The push of a small underwater propeller must get from its plastic hub into the shaft. Design the piece between them; distances run forward from the hub's front face.

- Shaft: 4.98 mm through the hub, growing to 5.98 by a 60° cone that starts 7.4 mm ahead.
- Two flats on the shaft, opposite each other, 5 mm ahead and 2 mm from the axis, can locate M3 grub screws.
- Hub: 16 mm diameter, glass-filled nylon. It has a cross slot in its front face for a drive pin, which the piece must not touch.
- Loads: 79 N ahead, plus 800 N of clamping from the propeller nut.
- It must stay put while the propeller is off, and come off itself for seal changes.
- Nothing else sits on the shaft within 20 mm ahead of the hub.
- Sea water. 1,000 a year.

The collar centres and seats on the shaft's own cone, so the grub screws carry no thrust. At the most, 879 N presses on a ring between 5 and 5.98 mm diameter, 8.45 mm² in projection. That is 104 MPa, which 6061-T6 stands.

The conical mouth opens to 6.2 mm, larger than the shaft, so its edge never lands on the cone. The collar is 8.5 mm long, which brings its rear face level with the hub. That face is flat and 11 mm across, to spread the clamping over the nylon, and leaves the pin to the slot.

Two M3 threads, opposite each other and 5 mm from the rear face, take the grub screws that hold the collar while the propeller is off. The 3 mm wall gives them six turns.

It is turned and reamed from bar and faced to length. Both threads are then tapped in a jig, and the piece is tumbled and anodised.

The part in FreeCAD (millimetres):

```python
"""Drive collar. Its origin is on its front face, 8.5 ahead of the hub, and z runs back toward the hub.

Stations (*_AT) also run back, from the thruster's front end; the hub's front face is at HUB_AT.
"""

import math
import FreeCAD as App
import Part
from FreeCAD import Vector

EDGE = 0.3  # broken edges
HUB_AT = 126
COLLAR_D, COLLAR_L = 11, 8.5
CONE_D, CONE_ANGLE = 6.2, 60  # the collar seats on a cone of the shaft, which also leads the seals' lips onto their track
GRUB = 3
GRUB_AT = 121
SHAFT_D = 5
COLLAR_AT = HUB_AT - COLLAR_L


def cone_depth(d):
    """How far behind the collar's front face its seat has this diameter."""
    return (CONE_D - d) / 2 / math.tan(math.radians(CONE_ANGLE / 2))


r = COLLAR_D / 2
collar = Part.makeCone(r - EDGE, r, EDGE)
collar = collar.fuse(Part.makeCylinder(r, COLLAR_L - EDGE, Vector(0, 0, EDGE))).removeSplitter()
collar = collar.cut(Part.makeCylinder(SHAFT_D / 2, COLLAR_L))
collar = collar.cut(Part.makeCone(CONE_D / 2, SHAFT_D / 2, cone_depth(SHAFT_D)))
collar = collar.cut(Part.makeCylinder(GRUB / 2, 2 * COLLAR_D, Vector(-COLLAR_D, 0, GRUB_AT - COLLAR_AT), Vector(1, 0, 0)))

result = collar
Part.show(result)
```
